Cut sheets leave a laser's slatted table on two opposed combs, which slide in under the sheet from both sides. This is one finger.

- It hangs under a cross bar 80 mm wide. The bar's back face is the datum, and the finger points forward.
- Fully in, the sheet above lies from 230 mm onward, and its middle is at 980 mm. The opposite finger comes just as near to that line; the two must not touch.
- Fixed comb teeth pass on each side, 38 mm apart.
- Height available between the slats: 40 mm
- Load: 75 N, at worst on the very tip as the finger withdraws
- Sag at the tip: under 4 mm
- The tip must ride under sheet edges that droop.
- 3960 a year, so little work on each

At nearly 4000 a year, each finger should be one saw job. It is a 30 x 30 x 2 mm square tube in S355, which leaves 4 mm to the comb teeth on each side and 10 mm of the height free.

It is 935 mm long on its centre line, starting at the bar's back face so that the full 80 mm width is welded. The tip is cut at 45 degrees with its lower edge leading, so a drooping sheet edge slides up the slope. That edge reaches 950 mm, 30 mm short of the sheet's middle, so opposed fingers stay 60 mm apart.

With 75 N at the tip, the lever from the bar's front face is 840 mm. Stress is 63,000 N mm / 1870 mm³ = 34 MPa, and sag FL³/3EI = 2.5 mm. Stiffness governs, not strength.

CAD program (CadQuery, mm):

```python
"""Tine. The origin is at mid-length on its centre line, y is up; the bar's back face is at x = 467.5 and the tip points to -x."""

import math
import cadquery as cq

TINE_TUBE = (30, 30, 2)
CORNER = 1.5  # outer corner radius of a tube, in walls
TINE_L = 935
TINE_BEVEL = 45
section = TINE_TUBE
length = TINE_L

w, h, wall = section
start = cq.Workplane("YZ", origin=(-length / 2 - w, 0, 0))
bore = (
    start.rect(w - 2 * wall, h - 2 * wall)
    .extrude(length + w)
    .edges("|X")
    .fillet((CORNER - 1) * wall)
)
piece = (
    start.rect(w, h)
    .extrude(length + w)
    .edges("|X")
    .fillet(CORNER * wall)
    .cut(bore)
)

# the bevel at the tip
reach = 2 * w
run = reach * math.tan(math.radians(TINE_BEVEL))
bevel = (
    cq.Workplane("XY", origin=(-length / 2, 0, 0))
    .polyline([(-run, -reach), (run, reach), (-run, reach)])
    .close()
    .extrude(w, both=True)
)

result = piece.cut(bevel)
```
